The filling valve of a bottle-top dispenser sits in this housing, inside the bottle's 30 mm neck. Depths are from its top face.

- Valve block: thread 22x1.5 mm, 1.8 to 9 mm deep, below a smooth 19.7 mm bore. A 16x1.5 mm O-ring seals on the block's flat face at depth 0.
- Valve cage: a ring 5 mm high, 14.27 mm across at its foot and 14.41 at its top, pressed in flush.
- Rubber disc under the cage: 11.8 mm across, free lower face 7.85 mm deep. It passes liquid upward, closes at rest and holds 1 bar from above.
- Filling tube: 7.6 mm outside, 6 mm inside, pushed in from below to 13.5 mm deep; pulls out by hand.
- Comes out for cleaning without special tools.
- 15,000 a year; dilute acids, alkalis, ethanol and bleach; autoclaved at 121 °C.

The housing must seat a disc, seal to the block and hold a tube, and it goes through the autoclave. It is moulded in medical PP.

The seat is a ring 10.6 mm across with its crest 7.6 mm deep. That is 0.25 mm above the disc's free face, so the disc is bent and closes without a spring. At 1 bar the disc is pressed down with 0.1 x π x 10.6² / 4 = 8.8 N. Five ribs, 0.05 mm below its free face, keep it from being pushed into the 5 mm throat.

A step 1.15 mm below the top squeezes the 1.5 mm O-ring by 23% once the plastic faces meet.

The tube's socket tapers 1:20 and measures 7.4 mm at the tube's end, a press of 0.2 mm. The taper runs on for 1.5 mm, so a slightly thin tube still wedges. With the tube out, a coin fits the 2.4 mm slot across the lower end.

The part in CadQuery (millimetres):

```python
"""Valve housing."""

from math import radians, tan
import cadquery as cq

DRAFT = 0.8
SLOPE = tan(radians(DRAFT))
FIT = 0.1
INLET_RING_BORE = 16
GLAND = 1.15
INLET_GLAND_D, INLET_GLAND_H = INLET_RING_BORE + 3.7, 1.8  # the smooth wall round the inlet's ring
INLET_THREAD = 22
INLET_THREAD_H = 9
HOUSING_H = 25
CHAMBER_D, THROAT_D, CAGE_H = 14.2, 5, 5
FILL_D = 7.6
FILL_SOCKET = 11.5
SOCKET_TAPER, TUBE_PRESS = 0.05, 0.2  # on the diameter: the tube wedges in a long taper socket
SOCKET_SPARE = 1.5  # the taper runs on past the tube's end
DISC_T = 0.85
HUB_H = 2
SEAL_SEAT_D = 10.6
SEAL_PRELOAD = 0.25
SEAL_DEPTH = CAGE_H + HUB_H + DISC_T

chamber, throat, seat, spigot, pilot = CHAMBER_D / 2, THROAT_D / 2, SEAL_SEAT_D / 2, INLET_RING_BORE / 2, INLET_GLAND_D / 2 - FIT
crest, floor, shoulder, end = SEAL_PRELOAD - SEAL_DEPTH, -SEAL_DEPTH - 1.3, -INLET_GLAND_H - 0.4, FILL_SOCKET - HOUSING_H
socket = lambda z: ((FILL_D - TUBE_PRESS + (end - z) * SOCKET_TAPER) / 2, z)

housing = (
    cq.Workplane("XZ")
    .polyline([
        (chamber + CAGE_H * SLOPE, 0), (spigot, 0), (spigot, -GLAND), (pilot, -GLAND), (pilot, shoulder), (INLET_THREAD / 2, shoulder), (INLET_THREAD / 2, -INLET_THREAD_H),
        (8.5, -INLET_THREAD_H - 0.3), (6.1, floor - 3), (5.9, -HOUSING_H), (FILL_D / 2 + 0.5, -HOUSING_H), socket(1 - HOUSING_H), socket(end + SOCKET_SPARE),
        (throat + 0.05, end + SOCKET_SPARE), (throat, floor), (seat - 0.6, floor), (seat - 0.2, crest), (seat + 0.2, crest), (seat + 0.4, crest - 0.7),
        (chamber - 0.45, crest - 0.7), (chamber - 0.4, -CAGE_H), (chamber, -CAGE_H),
    ])
    .close()
    .revolve(360, (0, 0), (0, 1))
    .edges(cq.selectors.NearestToPointSelector((0, 0, floor - 3)))
    .fillet(1)
)

# ribs bear the disc under pressure
ribs = (
    cq.Workplane("XY", origin=(0, 0, floor))
    .polarArray((throat + 0.1 + seat) / 2, 0, 360, 5)
    .rect(seat - throat - 0.1, 0.8)
    .extrude(-SEAL_DEPTH - floor - 0.05)
)

coin_slot = cq.Workplane("XY", origin=(0, 0, -HOUSING_H)).box(INLET_THREAD, 2.4, 5)

result = housing.union(ribs).cut(coin_slot)
```
